Eight of these segments grip a steel pipe from inside. Positions are for gripping a 154.1 mm bore, from the pipe's axis and forward from the actuator's face behind the segment.

- A cone of 17.5° half-angle lifts it; the taper rises forward from radius 50.0 mm at 29.6 mm.
- A key pulls it back: M5 thread, 8.44 mm neck, square to the taper at 72 mm.
- An M5 shoulder stud joins it to the actuator at radius 61.6 mm.
- It withdraws 12.1 mm radially, and must then clear its neighbours and a 12 mm tube on its centreline at radius 36.5 mm.
- At full travel the seal ahead leaves 91 mm of length.
- Load: 23 kN along the pipe toward the actuator, 68 kN outward. Marks in the pipe: 0.1 mm deep at most.
- 96 a year, in oil or gas.

Teeth must be harder than the pipe while the body stays tough, hence 16MnCr5, case-hardened. A set of eight is turned as one ring of 154.2 mm, so all the teeth share one centre, and is then slit.

Each slit is 10 mm wide. Withdrawing by 12.1 mm narrows it by 2 x 12.1 x sin 22.5° = 9.3 mm, so neighbours still clear by 0.7 mm.

The segment is 83 mm long with 49 mm of taper, all of it backed by the cone. Twenty-seven teeth at 3 mm pitch share the load: 68,000 N over 27 crests of about 50 mm is 50 N per millimetre on average; the front ones, over the cone, take more. Their steep sides face the actuator, the way the thrust pushes. Bite depth needs a test.

A seat 8.5 mm across and 1.5 mm deep takes the key's shear off its thread. A groove of 7 mm radius along the inside clears the tube.

CAD program (CadQuery, mm):

```python
"""Slip. Drawn as set in the nominal pipe, about its axis; z runs back from its front face, so the actuator's face is at z = 83."""

import math
import cadquery as cq

M5 = (5, 0.8)  # diameter, pitch
EDGE, BURR = 0.5, 0.3  # lead-in and edge break, and the break of holes, slits and bosses
DRILL_POINT = 140
PIPE_BORE, BITE = 154.1, 0.05  # NPS 6 schedule 40, which may be 157.5 at most, and how deep the teeth sink in under load
RING_W = 12
CAP_LIP = 5
HEAD_T = 11
PACKER_W = 57
CONE_D = 136
CONE_LAND = 11
CONE_ANGLE = 17.5
SLIPS, SLIP_SHUT_D, SLIP_L, SLIP_Z = 8, 130, 83, 138
HEAD_Z = CAP_LIP + RING_W
PACKER_Z = HEAD_Z + HEAD_T
CONE_Z = PACKER_Z + PACKER_W
SLOPE = math.tan(math.radians(CONE_ANGLE))
SLIP_D = PIPE_BORE + 2 * BITE
SET_RISE = (SLIP_D - SLIP_SHUT_D) / 2
GALLERY_R = 36.5
SLIP_CUT, SLIP_BORE, SLIP_PLAY, SLIP_WAY_D = 10, 103, 0.08, 14  # a ring that fits the nominal pipe is slit in eight; 49 of each slip lies on the cone
TOOTH_PITCH, TOOTH_DEPTH, TOOTH_RAMP, TOOTH_FACE, TEETH = 3, 0.9, 1.3, 0.3, 27  # sharp, with no land: at full bite they hold 400 kN
KEY_Z, KEY_SEAT_D, KEY_SINK, KEY_TAP = 11, 8.5, 1.5, (M5, 7.5, 8.7)  # the seat takes the key's shear off its thread
STUD_R = 49.5
STUD_TAP = (M5, 11.5, 14)  # thread, depth, drilled depth


def sin(degrees):
    return math.sin(math.radians(degrees))


def cos(degrees):
    return math.cos(math.radians(degrees))


def polar(radius, angle, z=0):
    return cq.Vector(radius * cos(angle), radius * sin(angle), z)


def chamfered(section):
    """The section with each chamfer drawn out as two points."""
    points = []
    for before, here, after in zip(section[-1:] + section[:-1], section, section[1:] + section[:1]):
        if len(here) == 2:
            points.append(here)
            continue
        d, z, size = here
        for other in (before, after):
            way = cq.Vector((other[0] - d) / 2, other[1] - z, 0).normalized() * size
            points.append((d + 2 * way.x, z + way.y))
    return points


def core_d(thread):
    d, pitch = thread
    return round(d - pitch + 0.001, 1)


def point_l(d, point=DRILL_POINT):
    return d / 2 / math.tan(math.radians(point / 2))


def tapped(tap):
    """A tapped hole's tool, down -z from the origin; the depths are those of the full diameters."""
    thread, depth, drilled = tap
    thread_r, core_r = thread[0] / 2, core_d(thread) / 2
    return (
        cq.Workplane("XZ")
        .polyline([
            (0, 0),
            (thread_r, 0),
            (thread_r, -depth),
            (core_r, -depth),
            (core_r, -drilled),
            (0, -drilled - point_l(2 * core_r)),
        ])
        .close()
        .revolve(360, (0, 0), (0, 1))
    )


def cone_r(z):
    """The cone's radius at z from its large end."""
    return CONE_D / 2 - (z - CONE_LAND) * SLOPE


SLIP_MOUTH, TOOTH_ROOT_D = 2 * (cone_r(SLIP_Z - CONE_Z) + SET_RISE + SLIP_PLAY), SLIP_D - 2 * TOOTH_DEPTH
TOOTH_Z = (SLIP_L - (TEETH - 1) * TOOTH_PITCH - TOOTH_RAMP - TOOTH_FACE) / 2
TOOTH = [(TOOTH_ROOT_D, 0), (SLIP_D, TOOTH_RAMP), (TOOTH_ROOT_D, TOOTH_RAMP + TOOTH_FACE)]  # the steep face looks to the low-pressure side
SLIP_SECTION = [(SLIP_MOUTH, 0, BURR), (TOOTH_ROOT_D, 0, BURR), *[(d, TOOTH_Z + k * TOOTH_PITCH + z) for k in range(TEETH) for d, z in TOOTH],
                (TOOTH_ROOT_D, SLIP_L, EDGE), (SLIP_BORE, SLIP_L, EDGE), (SLIP_BORE, (SLIP_MOUTH - SLIP_BORE) / 2 / SLOPE)]
# the key's seat is square to the taper, its z pointing out of the slip
KEY_SEAT = cq.Location((SLIP_MOUTH / 2 - KEY_Z * SLOPE, 0, KEY_Z), (0, 1, 0), -90 - CONE_ANGLE) * cq.Location((0, 0, -KEY_SINK))
STUD_SEAT, SLIP_WAY_R = cq.Location((STUD_R + SET_RISE, 0, SLIP_L)), GALLERY_R + SET_RISE

slip = (
    cq.Workplane("XZ")
    .polyline([(d / 2, z) for d, z in chamfered(SLIP_SECTION)])
    .close()
    .revolve(360, (0, 0), (0, 1))
)

apex = cq.Vector(SLIP_CUT / 2 / sin(180 / SLIPS), 0, 0)
sector = (
    cq.Workplane("XY")
    .polyline([apex, apex + polar(SLIP_D, -180 / SLIPS), apex + polar(SLIP_D, 180 / SLIPS)])
    .close()
    .extrude(SLIP_L)
)
slip = slip.intersect(sector)

# the slits' edges are broken on both faces; the teeth stay sharp
for angle in (-180 / SLIPS, 180 / SLIPS):
    slit = cq.Plane(origin=(0, 0, 0), xDir=(0, 0, 1), normal=polar(1, angle))
    slip = slip.cut(
        cq.Workplane(slit)
        .pushPoints([(0, 0), (SLIP_L, 0)])
        .polygon(4, SLIP_CUT + 2 * BURR)
        .extrude(SLIP_D)
    )

key_seat = cq.Workplane("XY").circle(KEY_SEAT_D / 2).extrude(2 * KEY_SINK)
slip = slip.cut(cq.Workplane(obj=key_seat.val().moved(KEY_SEAT)))
slip = slip.cut(cq.Workplane(obj=tapped(KEY_TAP).val().moved(KEY_SEAT)))
slip = slip.cut(cq.Workplane(obj=tapped(STUD_TAP).val().moved(STUD_SEAT)))

# room for a standpipe when the slips are shut
slip = slip.cut(cq.Workplane("XY", origin=(SLIP_WAY_R, 0, 0)).circle(SLIP_WAY_D / 2).extrude(SLIP_L))

result = slip
```
